- Bearing for the needle of an air engraving pen, at about 13,000 strokes a minute. Exhaust air passes it.
- Datum: a rear-facing step in the nose; positions run forward.
- Nose: 7 mm bore from 0 to 8.5 mm; 10 mm chamber behind.
- Needle: point at 20 mm, to show 2 mm. Neck 1.8 mm; 3 mm h6 shank from 10.5 mm rearward. Strokes 2.5 mm forward.
- Spring: inside 5.4 mm, front end at -2 mm, pushing up to 12.3 N.
- Hammer: face at -7 mm, needs its full 2.5 mm.
- Deflector O-ring, 5.5 × 2 mm, centred at 9.9 mm.
- Exhaust: four times a 1 mm hole or more.
- Within 8 mm of the point: 8 mm thick at most.
- Stone and glass dust. Bores under 3 mm can't be ground.
- 5,000 a year.

Fast strokes in dust need a hard, ground bearing, so the guide is 42CrMo4, turned, hardened and chromed, with only the bore and the press land ground.

The bore is 3.02 mm across and 18 mm long, which gives the shank 0.02 to 0.04 mm of play. Ahead of it a 2 mm hole clears the neck, so the front can taper from 6.3 to 2.6 mm and leave the point in view.

A 7.025 mm land, 3.5 mm long, presses into the nose. A 9 mm collar meets the step, so blows and spring can't drive the guide forward. Behind the collar, a 5 mm spigot centres the spring and ends where the hammer's 2.5 mm is used up.

Two flats, 5.4 mm apart, run through land and collar. They open 4.9 mm² to the exhaust, six times a 1 mm hole. The O-ring sits in a round groove with a 5.7 mm root, which stretches it slightly.

CAD program (CadQuery, mm):

```python
"""Needle guide. Its z runs rearward from its front end, so the step in the nose is at z = 18.

GUIDE_X and NOSE_X are the front ends of guide and nose, measured rearward from the needle's point at rest.
"""

from math import copysign, radians, tan
import cadquery as cq

EDGE = 0.3                                   # broken edges
DRILL_TIP = 0.5 / tan(radians(59))           # length of a 118 degree point for each mm of drill
GUIDE_X = 2
NOSE_X = 11.5
GUIDE_BORE = 7
GUIDE_BORE_L = 8.5
DEFLECTOR, DEFLECTOR_Z = (5.5, 2), 8.1       # seals nothing: it turns the exhaust away from the work
DEFLECTOR_ROOT = 5.7                         # stretches the ring
GUIDE_TIP_D, GUIDE_D, GUIDE_CONE_L = 2.6, 6.3, 7
GUIDE_L, GUIDE_LAND_Z, GUIDE_PRESS, GUIDE_RELIEF = 22.5, 13.5, 0.025, 1
GUIDE_COLLAR_D, GUIDE_COLLAR_L, GUIDE_AF, GUIDE_FLAT_Z = 9, 2, 5.4, 11.5
BEARING_L, RUN, TIP_BORE = 18, 0.02, 2       # the ground bore and its play; the tip clears the needle's neck
GUIDE_STOP_Z = NOSE_X + GUIDE_BORE_L - GUIDE_X
GUIDE_SEAT_Z, BEARING_Z = GUIDE_STOP_Z + GUIDE_COLLAR_L, GUIDE_L - BEARING_L
NEEDLE_D = 3
HUB_D = 5
BEARING_D = NEEDLE_D + RUN


def drilled(d, mouth, end):
    """Rows of a drilled hole, from its point to its mouth; end is where the full diameter stops."""
    return [(0, end + copysign(d * DRILL_TIP, end - mouth)), (d, end), (d, mouth)]


def section(rows):
    """The half section between an outline and the axis."""
    rows = [(0, rows[0][1])] * (rows[0][0] > 0) + rows + [(0, rows[-1][1])] * (rows[-1][0] > 0)
    return cq.Workplane("XZ").polyline([(d / 2, z) for d, z in rows]).close()


def two_flats(across, z):
    """The two faces that are milled away, at height z."""
    return cq.Workplane("XY", origin=(0, 0, z)).rarray(2 * across, 1, 2, 1).rect(across, 2 * across)


GUIDE_LAND_D = GUIDE_BORE + GUIDE_PRESS
GUIDE_FRONT = [(GUIDE_TIP_D, 0), (GUIDE_D, GUIDE_CONE_L), (GUIDE_D, GUIDE_LAND_Z - 1), (GUIDE_LAND_D, GUIDE_LAND_Z), (GUIDE_LAND_D, GUIDE_STOP_Z - GUIDE_RELIEF),
               (GUIDE_D, GUIDE_STOP_Z - GUIDE_RELIEF), (GUIDE_D, GUIDE_STOP_Z), (GUIDE_COLLAR_D, GUIDE_STOP_Z)]
GUIDE_REAR = [(GUIDE_COLLAR_D, GUIDE_SEAT_Z), (HUB_D, GUIDE_SEAT_Z), (HUB_D, GUIDE_L - EDGE), (HUB_D - 2 * EDGE, GUIDE_L)]

groove = (
    cq.Workplane("XZ")
    .moveTo((DEFLECTOR_ROOT + DEFLECTOR[1]) / 2, DEFLECTOR_Z)
    .circle(DEFLECTOR[1] / 2)
    .revolve(360, (0, 0, 0), (0, 1, 0))
)
bearing = section(drilled(BEARING_D, GUIDE_L, BEARING_Z)).revolve(360, (0, 0, 0), (0, 1, 0))

guide = (
    section(GUIDE_FRONT + GUIDE_REAR)
    .revolve(360, (0, 0, 0), (0, 1, 0))
    .cut(groove)
    .faces("<Z").workplane(origin=(0, 0, 0)).hole(TIP_BORE)
    .cut(bearing)
    .cut(two_flats(GUIDE_AF, GUIDE_FLAT_Z).extrude(GUIDE_L))
)

result = guide
```
